The tank of a spraying drone is HDPE and ends at the top in a round stub, 115 mm across with a 92 mm hole in its flat top, wall about 3 mm. This part turns the stub into a threaded filler that stays tight for good. Heights count from the stub's top. The screw cap has a 115 x 3 mm thread from 18 to 24 mm, its rim comes down to 9 mm, and inside it a foam ring, 104 to 115.6 mm across and 3 mm thick, hangs from a face at 30.1 mm. The opening left for pouring must be at least 75 mm. It meets crop chemicals, sun and 0 to 50 °C. Make 2,000 a year.

A permanent joint to HDPE means welding, and welding means the same plastic, so the neck is HDPE too. It is round, so it can be spun onto the stub.

A spigot reaches 3 mm into the 92 mm hole and centres the neck while it spins. A foot about 2.8 mm thick rests on the stub's flat top, where the weld forms. The opening at the foot is 86 mm; above it the bore widens to 106 mm.

The neck is 28 mm high. That leaves 2.1 mm under the cap's face, so the 3 mm foam is squeezed by nearly a third. The neck's thread runs from 15 mm to the top and covers the whole of the cap's.

It is moulded as a plain blank with stock outside, then turned and threaded. The mould so needs no parts that unscrew or slide. The wall beneath the thread stays about 2.6 mm.

The model, in CadQuery:

```python
"""Filler neck, upright on the Z axis; the stub's top, from which the brief counts heights, lies at z = 352."""

import cadquery as cq

FILLER_D = 115
FILLER_TOP = 380
CAP_Z = (361, 385)
NECK_BORE = 106
STUB_TOP = 352
FILLER_BORE = 92

NECK_BAND = CAP_Z[0] - 0.5
FILLER_FOOT = [(FILLER_BORE / 2 - 0.15, STUB_TOP - 3), (FILLER_BORE / 2 - 0.1, STUB_TOP), (FILLER_D / 2 + 0.6, STUB_TOP), (FILLER_D / 2 + 0.45, NECK_BAND)]
FILLER_OUT = [(FILLER_D / 2, NECK_BAND), (FILLER_D / 2, FILLER_TOP - 1.5), (FILLER_D / 2 - 1.5, FILLER_TOP)]
FILLER_IN = [(NECK_BORE / 2 + 0.2, FILLER_TOP), (NECK_BORE / 2 - 0.2, STUB_TOP + 5), (NECK_BORE / 2 - 2, STUB_TOP + 3.2), (44.2, STUB_TOP + 2.8), (43.4, STUB_TOP + 2), (43.2, STUB_TOP - 3)]

# A closed profile of (radius, length) about Z.
result = (
    cq.Workplane("XZ")
    .polyline(FILLER_FOOT + FILLER_OUT + FILLER_IN)
    .close()
    .revolve(360, (0, 0, 0), (0, 1, 0))
)
```
